- The air-inlet half of a shell round two power converters under a drone.
- Datum: middle of the shell on its base plate; x across, y lengthwise, z up.
- The converters fill x ±93.5 and y ±98, up to z 167. Their fans draw air in at the −y end, where the base plate has air openings too. Each has M4 threads in its outer side at y −70, z 26 and 141.
- The other half of the shell starts at y = 0.
- A hood sits on top at z 167. Its foot is 190 x 280 mm with corners of 41.5 mm radius, and the shell must follow it.
- A battery stands 8 mm beyond the hood's foot at −x.
- Rotor wash, spray and vibration.
- 60 a year.

This half is a U that slips over the converters from the −y end. I bend it from one 1.5 mm sheet of 5052, with two bends of 40 mm inside radius that match the hood's corners. The sides lie flat on the converters, so four M4 screws into them hold the shell without any frame.

The end wall stands at y −140. That leaves a room 40 mm deep in front of the fans, from which both converters draw. Air enters by an upright window of 24 x 117 mm and a small slot of 22 x 8 mm, together about 2,950 mm², and through the base plate.

The sides stop 0.25 mm short of the middle, so the halves never hold each other off the converters. Openings and screw holes are laser-cut before bending.

The part in build123d (millimetres):

```python
"""Housing half."""

from collections import namedtuple
from build123d import *

X, Y, Z = Vector(1, 0, 0), Vector(0, 1, 0), Vector(0, 0, 1)
CLEAR = {3: 3.4, 4: 4.5, 5: 5.5, 6: 6.6, 8: 9}  # ISO 273 medium
HOUSING_HALF = (95, 140)
HOUSING_ROUND = 40
HOUSING_HIGH = 167
SHEET = 1.5
MODULE_SIDE_Y = 70
MODULE_SIDE_Z = (26, HOUSING_HIGH - 26)
INLET_WINDOW, INLET_EYE = (-27, 24, HOUSING_HIGH - 50), (40, 62, 22, 8)  # place, width, height
OUTLET_SLOTS = (96, 8, 13, 11)
Panel = namedtuple("Panel", "face parent a b angle radius", defaults=(None,) * 5)


def bend_line(panel):
    a, b = Vector(*panel.a), Vector(*panel.b)
    return Location(Plane((a + b) / 2, x_dir=b - a, z_dir=Z)), (b - a).length


def fold(panels, thick, plane):
    """Adds the panels and their bends to the piece being built."""
    frames = []
    for panel in panels:
        frame = Location(plane)
        if panel.parent is not None:
            line, wide = bend_line(panel)
            root, axis_z = frames[panel.parent] * line, thick + panel.radius if panel.angle > 0 else -panel.radius
            section = Face(Wire.make_polygon([(-wide / 2, 0, 0), (wide / 2, 0, 0), (wide / 2, 0, thick), (-wide / 2, 0, thick)]))
            add(root * Solid.revolve(section, abs(panel.angle), Axis((0, 0, axis_z), X if panel.angle > 0 else -X)))
            frame = root * Pos(0, 0, axis_z) * Rot(panel.angle, 0, 0) * Pos(0, 0, -axis_z)
        extrude(frame * panel.face, amount=thick, dir=Plane(frame).z_dir)
        frames.append(frame)


def pierce(d, places):
    """Round holes in the sketch being built."""
    with Locations(*places):
        Circle(d / 2, mode=Mode.SUBTRACT)


def housing_panels(outlet):
    half, leg = HOUSING_HALF[0] - SHEET - HOUSING_ROUND, HOUSING_HALF[1] - SHEET - HOUSING_ROUND - 0.25
    with BuildSketch() as end:
        Rectangle(2 * half, HOUSING_HIGH)
        if outlet:
            with GridLocations(0, OUTLET_SLOTS[2], 1, OUTLET_SLOTS[3]):
                SlotOverall(*OUTLET_SLOTS[:2], mode=Mode.SUBTRACT)
        else:
            with Locations((INLET_WINDOW[0], 0)):
                RectangleRounded(*INLET_WINDOW[1:], 4, mode=Mode.SUBTRACT)
            with Locations(INLET_EYE[:2]):
                SlotOverall(*INLET_EYE[2:], mode=Mode.SUBTRACT)
    with BuildSketch() as side:
        Rectangle(HOUSING_HIGH, leg, align=(Align.CENTER, Align.MIN))
        pierce(CLEAR[4], [(z - HOUSING_HIGH / 2, HOUSING_HALF[1] - SHEET - HOUSING_ROUND - MODULE_SIDE_Y) for z in MODULE_SIDE_Z])
    top = HOUSING_HIGH / 2
    return [Panel(end.sketch), Panel(side.sketch, 0, (half, top), (half, -top), 90, HOUSING_ROUND), Panel(side.sketch, 0, (-half, -top), (-half, top), 90, HOUSING_ROUND)]


HOUSING_PLANE = Plane((0, -HOUSING_HALF[1], HOUSING_HIGH / 2), x_dir=-X, z_dir=Y)
outlet = False

with BuildPart() as half:
    fold(housing_panels(outlet), SHEET, HOUSING_PLANE)

result = half.part
```
